The armature core of a two-pole motor is a stack of these sheets, 68 mm long, pressed on a 16 mm solid steel shaft. Sizes are from the shaft's axis.

- **Field:** magnets of 63 mm bore, 75 long, 120° each, 1.6 mWb a pole. Leave 0.7 mm of air.
- **Winding:** 12 slots, each with 336 wires of 0.46 mm over the enamel, laid in by a flyer. A 0.25 mm liner and a 0.5 mm channel, 4 mm high, share the slot. Fill at most 75%, counting each wire as a square.
- **End insulators:** three 1.9 mm pegs, 1.5 long, at 11.5 mm radius, 120° apart, each in line with the middle of a tooth.

The shaft turns at 1,350 rpm. The stack has to reach the press as one pack, with no loose sheets to handle. At 136 sheets a motor we need 1,632,000 a year.

Over a million sheets a year means a progressive die. M400-50A at 0.5 mm is enough, since the flux in it alternates at only 22.5 Hz.

The 61.6 mm outside gives the air gap. The teeth are 3.4 mm wide with parallel flanks, so they carry an even flux: 0.33 T in the gap, gathered from a 16.1 mm pitch and 75 mm of magnet into 68 mm of core, comes to about 1.7 T. Wider teeth would ease that but take copper room. As drawn, liner and channel leave about 102 mm², and the wires' 71 mm² fill 70% of it. Slot bottoms are round, and the mouths are 2.4 mm for the wire. Below the slots only 4.8 mm of sheet remains, so the solid shaft carries part of the flux.

Three half-sheared pegs at 11.5 mm radius press into the sheet before, and hold the pack together. With pegs in every sheet, each pack would also lock to the one before it in the die. So the first of every 136 sheets has 2 mm holes right through in place of the pegs, pierced by punches that the die's counter brings in, and the second sheet's pegs press into those holes. Three 2 mm holes between them take the insulators' pegs. The bore is 15.97 mm, for a press fit.

The model, in build123d:

```python
"""Lamination."""

from math import cos, radians, sin, tan
from build123d import *

MAGNET_BORE = 63
AIR_GAP = 0.7
CORE_D = MAGNET_BORE - 2 * AIR_GAP
SHEET_T = 0.5
INTERLOCKS, INTERLOCK_R, INTERLOCK_D, INTERLOCK_H, INTERLOCK_PRESS = 3, 11.5, 2, 0.25, 0.02  # half-shears, with as many index holes between them
INTERLOCK_ANGLE = 180 / INTERLOCKS
SLOTS, TOOTH_W, SLOT_ROOT, SLOT_TOP, SLOT_MOUTH, SLOT_CORNER = 12, 3.4, 15, 28.8, 2.4, 0.5
SLOT_HALF_ANGLE = 180 / SLOTS
SLOT_ROOT_R = SLOT_ROOT * sin(radians(SLOT_HALF_ANGLE)) - TOOTH_W / 2
CORE_SEAT_D = 16
CORE_PRESS = 0.03
UP = (Align.CENTER, Align.CENTER, Align.MIN)


def slope(angle):
    return tan(radians(angle))


def polar(r, angle, z=0):
    return Vector(r * cos(radians(angle)), r * sin(radians(angle)), z)


def slot_half_width(x, inset=0.0):
    """Of a slot that lies along X, between teeth with parallel flanks."""
    return x * slope(SLOT_HALF_ANGLE) - (TOOTH_W / 2 + inset) / cos(radians(SLOT_HALF_ANGLE))


def slot_outline(top, inset=0.0, corner=0.0):
    """A round-bottomed slot up to top, drawn in from root and flanks by inset, with that radius at its shoulders."""
    r = SLOT_ROOT_R - inset
    foot = Vector(SLOT_ROOT, 0) + polar(r, 90 + SLOT_HALF_ANGLE)
    half = slot_half_width(top, inset)
    with BuildSketch() as slot:
        with BuildLine():
            Polyline(foot, (top, half), (top, -half), (foot.X, -foot.Y))
            ThreePointArc((foot.X, -foot.Y), (SLOT_ROOT - r, 0), foot)
        make_face()
        if corner:
            fillet(slot.vertices().group_by(Axis.X)[-1], corner)
    return slot.sketch


def slotted_disc(d, bore):
    with BuildSketch() as slot:
        add(slot_outline(SLOT_TOP, corner=SLOT_CORNER))
        with Locations((CORE_D / 2, 0)):
            Rectangle(2 * (CORE_D / 2 - SLOT_TOP + 1), SLOT_MOUTH)
    with BuildSketch() as disc:
        Circle(d / 2)
        Circle(bore / 2, mode=Mode.SUBTRACT)
        with PolarLocations(0, SLOTS, start_angle=SLOT_HALF_ANGLE):
            add(slot.sketch, mode=Mode.SUBTRACT)
    return disc.sketch


with BuildPart() as lamination:
    extrude(slotted_disc(CORE_D, CORE_SEAT_D - CORE_PRESS), SHEET_T, dir=(0, 0, 1))
    # Index holes, which clock the end insulators
    with PolarLocations(INTERLOCK_R, INTERLOCKS):
        Cylinder(INTERLOCK_D / 2, SHEET_T, align=UP, mode=Mode.SUBTRACT)
    # Interlocks: the die presses each sheet's pegs into the pits of the one before
    with PolarLocations(INTERLOCK_R, INTERLOCKS, start_angle=INTERLOCK_ANGLE):
        Cylinder((INTERLOCK_D + INTERLOCK_PRESS) / 2, SHEET_T + INTERLOCK_H, align=UP)
        Cylinder(INTERLOCK_D / 2, INTERLOCK_H, align=UP, mode=Mode.SUBTRACT)

# A pack's first sheet: holes right through in place of the pegs keep it from locking to the pack before
with BuildPart() as first_lamination:
    extrude(slotted_disc(CORE_D, CORE_SEAT_D - CORE_PRESS), SHEET_T, dir=(0, 0, 1))
    with PolarLocations(INTERLOCK_R, 2 * INTERLOCKS):
        Cylinder(INTERLOCK_D / 2, SHEET_T, align=UP, mode=Mode.SUBTRACT)

# The common sheet, 135 to a pack
result = lamination.part
```
